- Job: outer race of a needle bearing in a drive shaft joint, pressed into the eye of a fork.
- Datum: the outer face of the closed end.
- Eye: 26.97 mm bore, whose inner face is 13.3 mm from the datum. A circlip bears on the closed end.
- The size must match the trade's 27 mm joints.
- Inside: a trunnion of 16.94 mm, its end 4.18 mm from the datum; between them a 1.2 mm thrust washer, pressed by 0.02 mm. Round the trunnion are 24 needles, 2.5 x 9.8 mm, with 0.06 mm of play.
- A rubber seal, 26 mm outside and 24.4 mm inside, has to snap over the open end. Its skirt is 1.9 mm long with a 0.3 mm bead inside, 0.9 mm from the cup's end.
- Load: 18.2 kN sideways for a short time, rocking 20 degrees each way. Greased.
- 80,000 a year.

At 80,000 a year, cold extrusion from wire makes this cup with little waste. 16MnCr5 extrudes soft and is then carburised for the needles. Outside, bore and back are ground.

The outside is 27.00 mm, 0.03 mm tight in the eye. The bore follows from the needles: 16.94 + 2 x 2.5 + 0.06 = 22 mm, which leaves a 2.5 mm wall. The floor is 3 mm, so washer and trunnion come where they should: 3 + 1.2 - 0.02 = 4.18 mm.

The cup is 14.5 mm long. The needles end 14.0 mm from the back, so the open end covers them by 0.5 mm.

Over the last 2 mm the outside steps down to 25 mm, and the 24.4 mm seal grips it with 0.3 mm of squeeze a side. A groove 0.3 mm deep catches the seal's bead. Step and groove are turned, since extrusion can't form an undercut. A bevel 0.5 mm long at the step leads the cup into the eye.

CAD program (CadQuery, mm):

```python
"""Bearing cup."""

import cadquery as cq

CUP_D = 27
CUP_CHAMFER = 0.5
CUP_BORE, CUP_LENGTH, CUP_FLOOR, CUP_R = 22, 14.5, 3, 0.6
CUP_STEP_D, CUP_STEP, BARB, BARB_GROOVE = 25, 2, 0.3, 1.1  # the seal's seat

r, step = CUP_D / 2, CUP_LENGTH - CUP_STEP
seat = [(CUP_STEP_D / 2 - depth, step + z) for depth, z in ((0, 0), (BARB, 0), (BARB, BARB_GROOVE), (0, BARB_GROOVE), (0, CUP_STEP))]

result = (
    cq.Workplane("XZ")
    .polyline([(0, 0), (r - CUP_CHAMFER, 0), (r, CUP_CHAMFER), (r, step - CUP_CHAMFER), *seat,
               (CUP_BORE / 2, CUP_LENGTH), (CUP_BORE / 2, CUP_FLOOR), (0, CUP_FLOOR)])
    .close()
    .revolve(360, (0, 0), (0, 1))
    .edges(cq.selectors.NearestToPointSelector((0, 0, CUP_FLOOR)))
    .fillet(CUP_R)
)
```
